This plate closes the rear of an outdoor rover's drive base, and carries switchgear, an air inlet and an M8 tow point for 700 N; ten are needed a year. From mid-width at axle height, x to the right seen from behind, the base spans x ±192 and y −64 to the deck's underside at 125.5, and two bars inside take M6 button-head screws at x ±60 and ±151, y −53 and 105, and the tow eye, or an M8 button-head screw in its stead, at (0, −53). Fittings are a 24 mm key switch at (28, 67), a 40 × 44 breaker at (−26, 51), a 24 mm charge socket at (−100, 27), an 80 mm round filter at (117, 26), and 12 mm necks, the shortest 7 long, with 4 mm nuts, at (28, 24), (−80, 65) and (−112, 75). M4 screws hold the filter's hood at (±41, ±48) from the filter's middle, and the breaker at (−16, 29) and (16, −29) from its own; the charge socket's M3 screws thread into the plate at (−9.5, 12) and (9.5, −12) from its middle, and a 4 mm peg 18 mm below the key switch's middle keeps it from turning. A 4 mm wide foam strip, 1 mm when squeezed, seals the deck, which overhangs so that warm air can leave beneath it.

The bars want a stiff plate and the fittings a thin one: necks 7 mm long with 4 mm nuts leave 3 mm for the wall. I take 8 mm 6061-T6 and mill three pockets of 110 × 132 mm, 5 mm deep, into the inner face between the bars. That leaves 3 mm walls with full-depth ribs between them, and removes about 0.5 kg.

The laser cuts the outline, the fittings' openings and five vent slots behind the filter. Milling then adds the pockets, a 4 × 1 mm rebate for the foam along the top edge, and bevels on the two upright outer edges. Counterbores sink the M6 and M8 heads.

Four notches, 40 mm wide and 5 mm deep, let air out at the top edge, where the deck's overhang shelters them. At ten a year this needs only cutting programs and a vice.

The part in CadQuery (millimetres):

```python
"""Rear plate."""

import math
import cadquery as cq

CLEAR = {2: 2.4, 3: 3.4, 4: 4.5, 5: 5.5, 6: 6.6, 8: 9, 10: 11}
TYRE_R = 197
AXLE_Z = TYRE_R
BASE_W = 384
BASE_Z0 = 133
BASE_Z1 = 324
END_T, END_BEVEL = 8, (17, 3)
END_POCKET, END_POCKET_R, END_WALL, END_POCKETS = (110, 132), 11, 3, [(k * 117, 26) for k in (-1, 0, 1)]  # in the inner face, between the bars
FLOOR_T = 3
DECK_T = 1.5
REBATE_W, REBATE_DEPTH = 4, 1  # along the walls' top edges, for the deck's gasket
DECK_Z = BASE_Z1 - DECK_T
BAR = 16
LOW_BAR_Z = BASE_Z0 + FLOOR_T + BAR / 2
END_BAR_Z = 302
END_SCREW_X, END_CBORE, TOW_CBORE = (-151, -60, 60, 151), (11.5, 4), (15, 4.5)
END_HOLES = [(x, z - AXLE_Z) for z in (LOW_BAR_Z, END_BAR_Z) for x in END_SCREW_X]
TOW_HOLE = (0, LOW_BAR_Z - AXLE_Z)
ISOLATOR_AT = (28, 67)
ISOLATOR_HOLE = 24.5
ISOLATOR_PEG = (0, -18)
CHARGER_AT = (-100, 27)
CHARGER_HOLE = 24
CHARGER_HOLES = [(-9.5, 12), (9.5, -12)]
MAIN_BREAKER_AT = (-26, 51)
BREAKER_BODY = (40, 44, 34)
BREAKER_HOLES = [(-16, 29), (16, -29)]
SMALL_BREAKERS_AT = {"Stop": (28, 24), "Charge": (-80, 65)}
NECK_HOLE = 12.5
INLET_AT = END_POCKETS[2]  # a filtered hood lets air in
OUTLET, OUTLET_X = (40, 5), (-135, -45, 45, 135)  # notches under the deck's eave let out warm air and charging gas
LEVER_ARM = 75
RELEASE_AT = (-112, LEVER_ARM)
SIDE_HOOD = ((108, 122), (41, 48), ((-53, 53), (-44, 44)), (34, 17), -41, 40)
VENT_D = 72
VENT_SLOT = 7
VENT_PITCH = 12


def shifted(points, by):
    return [(x + by[0], y + by[1]) for x, y in points]


def rounded_rect(w, h, r):
    return cq.Sketch().rect(w, h).vertices().fillet(r)


def hood_screws(hood):
    return [(sx * hood[1][0], sy * hood[1][1]) for sx in (-1, 1) for sy in (-1, 1)]


REAR_HOLES = shifted(hood_screws(SIDE_HOOD), INLET_AT) + shifted([ISOLATOR_PEG], ISOLATOR_AT) + shifted(BREAKER_HOLES, MAIN_BREAKER_AT)
REAR_TAPS = shifted(CHARGER_HOLES, CHARGER_AT)

plate = (
    cq.Workplane("XY")
    .moveTo(0, (BASE_Z0 + DECK_Z) / 2 - AXLE_Z)
    .rect(BASE_W, DECK_Z - BASE_Z0)
    .extrude(END_T)
    .pushPoints([(x, DECK_Z - AXLE_Z) for x in OUTLET_X])
    .placeSketch(rounded_rect(OUTLET[0], 2 * OUTLET[1], 2))
    .cutBlind(END_T)
    .pushPoints([MAIN_BREAKER_AT])
    .placeSketch(rounded_rect(BREAKER_BODY[0] + 1, BREAKER_BODY[1] + 1, 3))
    .cutBlind(END_T)
    .pushPoints(END_POCKETS)
    .placeSketch(rounded_rect(*END_POCKET, END_POCKET_R))
    .cutBlind(END_T - END_WALL)
)

# vent slots
for k in range(-2, 3):
    length = round(2 * math.sqrt((VENT_D / 2) ** 2 - (k * VENT_PITCH) ** 2))
    plate = plate.cut(
        cq.Workplane("XY")
        .pushPoints([(INLET_AT[0], INLET_AT[1] + k * VENT_PITCH)])
        .slot2D(length, VENT_SLOT)
        .extrude(END_T)
    )

# gasket rebate
plate = plate.cut(
    cq.Workplane("XY", origin=(0, DECK_Z - REBATE_DEPTH - AXLE_Z, 0))
    .box(BASE_W, REBATE_DEPTH + DECK_T, REBATE_W, centered=(True, False, False))
)

# end bevels
half, (bevel_w, bevel_t) = BASE_W / 2, END_BEVEL
for s in (-1, 1):
    plate = plate.cut(
        cq.Workplane("XZ")
        .polyline([(s * half, END_T - bevel_t), (s * half, END_T), (s * (half - bevel_w), END_T)])
        .close()
        .extrude(AXLE_Z, both=True)
    )

# round holes, from the outer face
result = (
    plate.faces(">Z").workplane(origin=(0, 0, 0))
    .pushPoints([ISOLATOR_AT]).hole(ISOLATOR_HOLE)
    .pushPoints([CHARGER_AT]).hole(CHARGER_HOLE)
    .pushPoints([*SMALL_BREAKERS_AT.values(), RELEASE_AT]).hole(NECK_HOLE)
    .pushPoints(END_HOLES).cboreHole(CLEAR[6], *END_CBORE)
    .pushPoints([TOW_HOLE]).cboreHole(CLEAR[8], *TOW_CBORE)
    .pushPoints(REAR_HOLES).hole(CLEAR[4])
    .pushPoints(REAR_TAPS).hole(3)
)
```
